A spraying drone lands on two tubular skids, and each end of a skid needs a soft foot.

- Skid: 22 mm carbon tube. A fitting 28 mm wide ends 99 mm from the skid's middle, and the tube ends at 354 mm.
- The fitting must not touch level ground.
- A spray nozzle between the skids ends 9.5 mm below their axis, and needs at least 10 mm of air under it.
- The drone weighs up to 27 kg and touches down at 1 m/s, on soil, gravel or concrete.
- The foot must stay on in mud and be replaced by hand.
- 400 a year.

A soft foot that pushes on by hand points to a length of foam tube. It needs no tool, only a cut.

The outside is 45 mm, so the skid's axis stands 22.5 mm up. That leaves 13 mm under the nozzle and 8.5 mm under the fitting, which is room for the foam to give on landing. A 35 mm tube would put the nozzle at 8 mm, which is too low.

The 8.5 mm is enough only with firm foam. At 27 kg and 1 m/s, each of the four feet must take up 3.9 J in that distance, while the ground flattens 53 cm³ of it: a mean of 74 kPa. So the tube must be closed-cell foam of about 100 kPa at 25% compression; a soft one would let the fitting strike the ground.

The bore is 20 mm on a 22 mm tube, and the wall is 12.5 mm. A squeeze of 0.6 mm would be too small to hold the sleeve in mud without glue: the bore of a foam tube varies by 0.5 mm or more either way, which can leave 0.1 mm or nothing. Of the 2 mm here, a bore 0.5 mm too wide still leaves 1.5 mm. The sleeve goes on by hand, with soapy water.

At 254 mm long it fills the tube from 1 mm beside the fitting to the very end, which spreads the load on soft soil.

The model, in build123d:

```python
"""Skid sleeve, along z. Its end at z = 0 lies beside the fitting, 100 mm from the skid's middle."""

import math
from build123d import *

LEG_D = 22
LEAD_IN = 0.5
SKID_HALF = 354
FOAM_D = 45
FOAM_START = 100
FOAM_WALL = (FOAM_D - LEG_D + 2) / 2  # the bore is 2 under the tube, to grip it without glue
CUT = Mode.SUBTRACT
Z = Vector(0, 0, 1)
holes = []  # the hole table of the piece that was built last


def sin(a):
    return math.sin(math.radians(a))


def cos(a):
    return math.cos(math.radians(a))


def polar(r, a):
    return r * cos(a), r * sin(a)


def revolved(profile):
    return Solid.revolve(Face(Wire.make_polygon([(r, 0, z) for r, z in profile])), 360, Axis.Z)


def hole(kind, d, at, way, depth, profile, blind=False):
    """at: the mouth, or a list of mouths."""
    mouths, way = [Vector(p) for p in (at if isinstance(at, list) else [at])], Vector(way).normalized()
    add([Plane(p, z_dir=way) * revolved(profile) for p in mouths], mode=CUT)
    holes.extend(dict(kind=kind, d=d, at=p, way=way, depth=depth, blind=blind) for p in mouths)


def drilled(d, at, way, depth, kind="drill"):
    """kind: drill, flat for a flat-bottomed counterbore, or ream or bore for a seat with its lead-in."""
    mouth = [(d / 2 + LEAD_IN, 0), (d / 2, LEAD_IN)] if kind in ("ream", "bore") else [(d / 2, 0)]
    hole(kind, d, at, way, depth, [(0, 0), *mouth, (d / 2, depth), (0, depth)])


d = FOAM_D
wall = FOAM_WALL
length = SKID_HALF - FOAM_START
cross_holes = ()

with BuildPart() as p:
    with BuildSketch():
        Circle(d / 2)
        Circle(d / 2 - wall, mode=CUT)
    extrude(amount=length)
    for size, z, heading in cross_holes:
        out = Vector(*polar(1, heading))
        drilled(size, out * d / 2 + Z * z, -out, 4)

result = p.part
```
